- Protects the cables that rise through the main axis of a robot arm from the steel tube round them.
- Datum: the tube's upper rim. The tube is 156 mm long, bore 45 mm, and its upper rim is 48 mm across.
- Nine lines of 4 to 12 mm pass as a bundle 37 mm across. They twist by 170 degrees each way and slide a little.
- Above the rim, a part that turns with the arm begins at 5 mm; up to there the room is 54 mm across. Below the tube there is free space.
- It must not creep out, and grease may reach it.
- 400 a year.

The cables rub where they bend over the tube's two rims, so the liner has to cover both, not just the bore. Acetal slides well against cable jackets and ignores grease.

The wall is 2 mm, which leaves a 41 mm bore and 2 mm round the bundle. At the top, a lip 48 mm across rests on the rim and stands 3 mm high, 2 mm below the turning part. The bore widens there in a cone, so no edge meets a cable. At the bottom the liner stands 3 mm out of the tube, with a chamfered mouth.

Only the upper 20 mm is a press fit, 0.1 mm over the bore. The rest is 0.2 mm under it, so the liner slides in by hand until the end. It is turned from tube stock and bored from both ends, because it is 162 mm long.

The model, in CadQuery:

```python
"""J1 tube liner."""

import cadquery as cq

J1_TUBE_D = 50
J1_TUBE_BORE = 45
J1_TUBE_L = 156
LINER_WALL, LINER_LIP = 2, 3  # a plastic liner hangs in the tube, and stands over both of its rims

LINER_R, LINER_END = J1_TUBE_BORE / 2, -J1_TUBE_L - LINER_LIP
J1_LINER = [
    (LINER_R - LINER_WALL, LINER_END + 1),
    (LINER_R - LINER_WALL + 1, LINER_END),
    (LINER_R - 0.1 - 0.3, LINER_END),
    (LINER_R - 0.1, LINER_END + 0.3),
    (LINER_R - 0.1, -21),
    (LINER_R + 0.05, -20),
    (LINER_R + 0.05, 0),
    (J1_TUBE_D / 2 - 1, 0),
    (J1_TUBE_D / 2 - 1, LINER_LIP - 0.3),
    (J1_TUBE_D / 2 - 1 - 0.3, LINER_LIP),
    (LINER_R, LINER_LIP),
    (LINER_R - LINER_WALL, -LINER_LIP),
]

result = cq.Workplane("XZ").polyline(J1_LINER).close().revolve(360, (0, 0), (0, 1))
```
